- Holds 0.15 L of oil under the lower bearing of an upright turbomolecular pump.
- Datum: underside of the pump's water jacket, measured downward on the pump axis.
- The pump's fixed spindle housing ends in an outside thread M100 x 2, from 2 to 20 mm down, with a flat sealing face around it, 100 to 110 mm in diameter, level with the datum.
- A spinning oil cone, 7 mm across at its tip, reaches 67 mm down and must dip into the oil.
- A felt ring, 82 mm outside and 10 mm thick, lies on the floor.
- A plate 88 mm below the datum has a 140 mm hole; the cup is taken out through it.
- Oil is read and filled from the rear, and drained from below, in place.
- The bought sight glass has a thread M16 x 1.5, 8 mm long; the filler and drain plugs are M8 x 1.
- Fore-vacuum inside, atmosphere outside.
- 120 a year.

A round, leak-tight pot with a thread is lathe work. 6061 is light and cuts quickly, and only the ports and spanner holes are left for the mill.

The cup is 130 mm across and 79 mm high, so it passes the 140 mm hole and hangs 9 mm above the plate. Its inside is 98 mm wide: 75 cm² of area puts 0.15 L at about 28 mm from the bottom, allowing for the felt and the sloped corner. The cone's tip is at 12 mm, so it stays 16 mm deep in oil.

The sight glass is centred on that 28 mm level. The filler is higher, at 49 mm, and both sit on flats 58.5 mm from the axis, where 9.5 mm of wall carries their threads. The 6 mm floor takes an M8 x 1 drain plug.

An O-ring of 101 x 2.65 mm seals above the thread. Two blind holes underneath take a pin spanner.

The thread alone doesn't make the ports face the rear: the cup stops where its thread runs home, up to half a turn off, and turning it back by a third of a turn takes away all of the O-ring's 0.65 mm squeeze. So the spanner holes are drilled first, at any angle, and the ports are milled last. In between, each cup is screwed home on its own spindle housing, with the water jacket fitted, and marked at the rear; flats and ports are then cut at the mark, and the three are stamped with one number and stay together. The cup's rim stops on the jacket too, and a jacket that stands 0.1 mm proud turns the ports by 18°.

CAD program (OpenSCAD, mm):

```openscad
// Oil cup. The oil is read, filled and drained in place; for an overhaul a pin spanner undoes the cup's oiled thread.
// The origin is on the cup's underside, 79 mm below the water jacket's underside, and z points up.

$fn = 192;
eps = 0.01;

GROOVE_DEPTH = 0.76;  // share of the ring's cord

CUP_D = 130;
CUP_ROOT = 122;
CUP_H = 79;
CUP_FOOT_D = 90;
CUP_CONE_H = 10;
CUP_GROOVES = [[18, 25], [33, 42], [50, 57], [65, 74]];

CUP_THREAD_D = 100;
CUP_THREAD_PITCH = 2;
CUP_THREAD_LENGTH = 18;
CUP_RING_BORE = 101;
CUP_RING_CORD = 2.65;
CUP_FLOOR = 6;
FELT_D = 82;

OIL_LEVEL = 28;
CUP_FACE = 58.5;
SIGHT_GLASS_D = 16;
SIGHT_GLASS_SEAT = 26;

OIL_PLUG_D = 8;
FILLER_Z = 49;
FILLER_SEAT = 12;
CUP_PIN_HOLES_D = 70;
CUP_PIN_HOLE_D = 6;
CUP_PIN_HOLE_DEPTH = 3;

function groove_depth(cord) = round(GROOVE_DEPTH * cord * 10) / 10;

mouth = CUP_RING_BORE / 2 + CUP_RING_CORD + 0.5;
seat = CUP_H - groove_depth(CUP_RING_CORD);
bore = (CUP_THREAD_D - CUP_THREAD_PITCH) / 2;
relief = seat - CUP_THREAD_LENGTH;
relief_r = (CUP_THREAD_D + 1) / 2;
relief_end = relief - 2.5 * CUP_THREAD_PITCH;

module cup_profile() {
    difference() {
        polygon([
            [0, 0], [CUP_FOOT_D / 2, 0], [CUP_D / 2, CUP_CONE_H], [CUP_D / 2, CUP_H],
            [mouth, CUP_H], [mouth, seat], [CUP_THREAD_D / 2, seat],
            [CUP_THREAD_D / 2, relief], [relief_r, relief], [relief_r, relief_end], [bore, relief_end],
            [bore, 2 * CUP_FLOOR], [FELT_D / 2 + 1, CUP_FLOOR], [0, CUP_FLOOR]
        ]);
        for (g = CUP_GROOVES)
            translate([CUP_ROOT / 2, g[0]])
                square([CUP_D - CUP_ROOT, g[1] - g[0]]);
    }
}

// Port from the cavity out to the rear, with a flat seat spotted into the wall
module rear_port(z, port, spot) {
    translate([0, 0, z]) rotate([-90, 0, 0]) {
        cylinder(d = port, h = CUP_FACE + eps);
        translate([0, 0, CUP_FACE]) cylinder(d = spot, h = CUP_D - CUP_FACE);
    }
}

difference() {
    rotate_extrude() cup_profile();

    // sight glass and filler at the rear, drain and pin holes underneath;
    // the rear is marked with the cup screwed home on its own housing and jacket, so the pin holes
    // are drilled first, at any angle, and the rear ports are milled last, at the mark
    rear_port(OIL_LEVEL, SIGHT_GLASS_D, SIGHT_GLASS_SEAT);
    rear_port(FILLER_Z, OIL_PLUG_D, FILLER_SEAT);
    translate([0, 0, -eps]) cylinder(d = OIL_PLUG_D, h = CUP_FLOOR + 2 * eps);
    for (x = [-1, 1] * CUP_PIN_HOLES_D / 2)
        translate([x, 0, -eps]) cylinder(d = CUP_PIN_HOLE_D, h = CUP_PIN_HOLE_DEPTH + eps);
}
```
